- Joins a gearmotor's shaft to the hub of a 60 mm wheel on a toy-sized robot car.
- Datum: the shaft's tip, on its axis; distances count outward, toward the wheel.
- Shaft: 5.4 mm across, 3.7 over two flats that are 7.9 long; it stands 9 out of the gearbox and has a screw hole in its end.
- Wheel hub: its near face is at +2, and it offers 13 mm of depth within a boss 10.4 across. Its bore will be moulded to match this piece.
- A 2.2 mm tapping screw runs through the hub and this piece into the shaft, and clamps all three.
- Torque: 0.08 N m at stall, reversing often. Play would work the screw loose.
- Side load: up to 7.4 N at +11.5.
- Dry rooms. 80,000 a year.

Reversing torque without play decides this piece. The socket holds 7 mm of the shaft and is 3.66 mm across its flats, 0.04 tight. At stall each flat carries about 80 / 2.6 = 31 N on 14 mm², or 2.2 MPa, which acetal takes easily, and acetal also stands repeated push fits.

On the wheel side I use a hexagon, 6.85 mm across flats at its root and 10.5 long, tapered 0.7 degrees a side. The taper is mould draft and a wedge at once: the screw draws it into the hub until nothing moves. The 8.8 mm body ends in a shoulder against the hub's face. For the wedge to bite before the shoulder lands, the hub's bore must have the same taper and be 0.03 tighter: 6.82 mm across flats at its face.

It is injection moulded and parted at that shoulder, so both ends draw straight. Pins from either side form the socket and the 2.6 mm screw hole, and meet at the socket's floor. The socket's mouth and the hexagon's tip are chamfered to start the fits.

The model, in build123d:

```python
"""Coupling: a socket that is a push fit on the gearmotor's shaft, and a tapered hexagon for the hub.

The origin is the middle of the wheel and +z points outward, so the shaft's tip lies at z = -11.5.
"""

from build123d import *

BOTTOM = (Align.CENTER, Align.CENTER, Align.MIN)
DRAFT = 0.7
BOX_T = 18.8
SHAFT_D = 5.4
SHAFT_FLATS = 3.7
SHAFT_OUT = 9
PRESS = 0.04
WHEEL_Z = BOX_T + SHAFT_OUT + 11.5  # the wheel's middle plane, from the gearbox's inner face
DISH_FLOOR = 9.5
TAPPER_CLEAR = 2.6
HEX_AF = 6.85
HEX_L = 10.5
COUPLING_D, COUPLING_SOCKET = 8.8, 7
LEAD_IN = 0.3


def hexagon(across_flats):
    with BuildSketch() as outline:
        RegularPolygon(across_flats / 2, 6, major_radius=False)
    return outline.sketch


def two_flats(d, across):
    with BuildSketch() as outline:
        Circle(d / 2)
        Rectangle(d + 1, across, mode=Mode.INTERSECT)
    return outline.sketch


shaft_tip = BOX_T + SHAFT_OUT - WHEEL_Z
mouth = shaft_tip - COUPLING_SOCKET
with BuildPart() as coupling:
    with Locations((0, 0, mouth)):
        Cone(COUPLING_D / 2 - 0.12, COUPLING_D / 2, -DISH_FLOOR - mouth, align=BOTTOM)
    extrude(Pos(0, 0, -DISH_FLOOR) * hexagon(HEX_AF), HEX_L, taper=DRAFT)
    chamfer(coupling.edges().group_by(Axis.Z)[-1], 0.4)
    extrude(Pos(0, 0, shaft_tip) * two_flats(SHAFT_D, SHAFT_FLATS - PRESS), -COUPLING_SOCKET, mode=Mode.SUBTRACT)
    chamfer(coupling.faces().sort_by(Axis.Z)[0].inner_wires()[0].edges(), LEAD_IN)
    with Locations((0, 0, shaft_tip)):
        Cone(TAPPER_CLEAR / 2, TAPPER_CLEAR / 2 + 0.2, HEX_L - DISH_FLOOR - shaft_tip, align=BOTTOM, mode=Mode.SUBTRACT)

result = coupling.part
```
